A bottle-unloading machine needs a floor piece that holds its two columns in place round the pallet being emptied; 12 are needed a year. Measured from the floor midway between the columns, x to the right and y to the rear, it carries two foot beams 100 mm wide, centred at x = ±760 and running from y = -306 to 306; two pallet stops 150 mm long, centred at x = ±350 and covering y = 470 to 520; and an 8 mm thick pallet guide at x = -608 to -600 from y = -160 to 400, flaring forward to x = -698 at y = -400. A 1,200 × 1,000 mm pallet of 980 kg is wheeled in from the front by hand truck, a cabinet stands behind y = 590, the concrete floor is hosed down, and the columns tip the piece fore and aft with up to 400 N m.

One plate under columns and pallet fixes the columns to each other and to the pallet stops, so their places need no measuring out on site. It is laser-cut from 8 mm 304, which stands up to hosing.

A square front edge would stop a loaded hand truck. If the leading rollers, 80 mm in diameter, carry a quarter of the 980 kg, they climb 8 mm only at a push of 0.75 × 2,400 = 1,800 N, and a run-up would jolt the stacked bottles. So a ramp along the front edge, 900 mm wide and centred on x = 0, rises from 0.5 to 8 mm over 150 mm; even with half the load on the ramp, the push is 4,800 × 7.5 / 150 = 240 N. A toe thinner than 0.5 mm would curl and cut. Each pair of rollers needs up to 0.16 × 2,400 = 380 N more to climb it, but only over 6 mm: that takes 1.2 J, which a truck at walking pace has to spare. The ramp is milled from 150 × 8 mm 304 flat bar and welded to the plate's edge above and below, with the seams ground flush.

The plate is 1,710 mm wide, 45 mm beyond each beam. Four 13.5 mm holes for M12 floor anchors sit at x = ±815, y = -480 and 380, past the beams' ends, where a spanner reaches them. Tipping loads an anchor pair with only 400 / 0.86 = 470 N.

The main rectangle ends at y = 430. Only a tongue 900 mm wide goes on to y = 530 to carry the stops; running the full width back would add 5 kg for nothing. The tongue's inner corners have a 10 mm radius.

CAD program (OpenSCAD, mm):

```openscad
// Base plate.

$fn = 96;

eps = 0.01;

M12_CLEAR = 13.5;  // clearance hole
BASE_X = 1710;
BASE_Y = [-530, 430];
BASE_T = 8;
TONGUE_X = 900;  // carries the pallet stops
TONGUE_Y = 530;
RAMP_X = 900;  // welded to the front edge, for the hand truck
RAMP_LENGTH = 150;
RAMP_TOE = 0.5;  // the toe's thickness
CORNER_R = 5;
TONGUE_ROOT_R = 10;

module outline() {
    offset(r = CORNER_R) offset(delta = -CORNER_R)
        offset(r = -TONGUE_ROOT_R) offset(delta = TONGUE_ROOT_R)
            union() {
                translate([-BASE_X / 2, BASE_Y[0]])
                    square([BASE_X, BASE_Y[1] - BASE_Y[0]]);
                translate([-TONGUE_X / 2, BASE_Y[0] + BASE_T])
                    square([TONGUE_X, TONGUE_Y - BASE_Y[0] - BASE_T]);
            }
}

module ramp() {
    translate([-RAMP_X / 2, 0, 0])
        rotate([90, 0, 90])
            linear_extrude(RAMP_X)
                polygon([
                    [BASE_Y[0] - RAMP_LENGTH, 0],
                    [BASE_Y[0] + eps, 0],
                    [BASE_Y[0] + eps, BASE_T],
                    [BASE_Y[0], BASE_T],
                    [BASE_Y[0] - RAMP_LENGTH, RAMP_TOE]
                ]);
}

// M12 floor anchors
module base_holes() {
    for (x = [-1, 1] * (BASE_X - 80) / 2, y = [BASE_Y[0] + 50, BASE_Y[1] - 50])
        translate([x, y, -eps])
            cylinder(d = M12_CLEAR, h = BASE_T + 2 * eps);
}

module base_plate() {
    difference() {
        union() {
            linear_extrude(BASE_T) outline();
            ramp();
        }
        base_holes();
    }
}

base_plate();
```
